A ball screw turns inside a hollow rod that slides along it. The screw's free end needs centring in the rod.

- Screw: 25 mm outside, ending in a shoulder and a 15 mm journal. A retaining ring for a 15 mm shaft leaves 8.2 mm between itself and the shoulder.
- Rod: 38 mm bore, plain steel.
- Motion: the screw turns at up to 4,500 rpm while the rod slides at up to 450 mm/s without turning.
- The rod's hollow ahead of the screw fills and empties with oil and air at every stroke, past this part.
- There is no steady side load, only the screw's own whip.

The cylinder is built 3,000 times a year, with one guide in each.

The part rubs on steel in oil, so it is a disc turned from acetal rod, 8 mm long. It is 37.6 mm across, 0.2 mm clear of the rod all round. Its 15.2 mm bore lets it slip on the journal, at 3.5 m/s; if it turned with the screw, its rim would rub at 8.9 m/s.

At full speed the rod's hollow changes by 1,134 mm² × 450 mm/s = 510 cm³/s. The gap at the rim has only 24 mm², which would mean 21 m/s. Four 4 mm holes raise the area to 74 mm² and bring this down to 7 m/s.

The holes lie on a 29.5 mm circle. They start 12.75 mm from the axis, just outside the screw's 12.5 mm radius, so the shoulder doesn't cover them. The rims of the disc and its bore are chamfered 0.5 mm.

The part in FreeCAD (millimetres):

```python
"""Tip guide."""

import FreeCAD as App
import Part
from FreeCAD import Vector
from math import cos, radians, sin


def polar(radius, angle):
    return radius * cos(radians(angle)), radius * sin(radians(angle))


def circle_of(diameter, count, start=0):
    return [polar(diameter / 2, start + 360 * k / count) for k in range(count)]


EDGE = 0.5
TIP_D = 15
TIP_GUIDE_L, TIP_GUIDE_PLAY, TIP_OIL_HOLES, TIP_OIL_D = 8, 0.4, circle_of(29.5, 4), 4
ROD_BORE = 38

guide = Part.makeCylinder((ROD_BORE - TIP_GUIDE_PLAY) / 2, TIP_GUIDE_L)
guide = guide.cut(Part.makeCylinder((TIP_D + TIP_GUIDE_PLAY / 2) / 2, TIP_GUIDE_L))
guide = guide.makeChamfer(EDGE, [e for e in guide.Edges if isinstance(e.Curve, Part.Circle)])
for x, y in TIP_OIL_HOLES:
    guide = guide.cut(Part.makeCylinder(TIP_OIL_D / 2, TIP_GUIDE_L, Vector(x, y, 0)))

result = guide
Part.show(result)
```
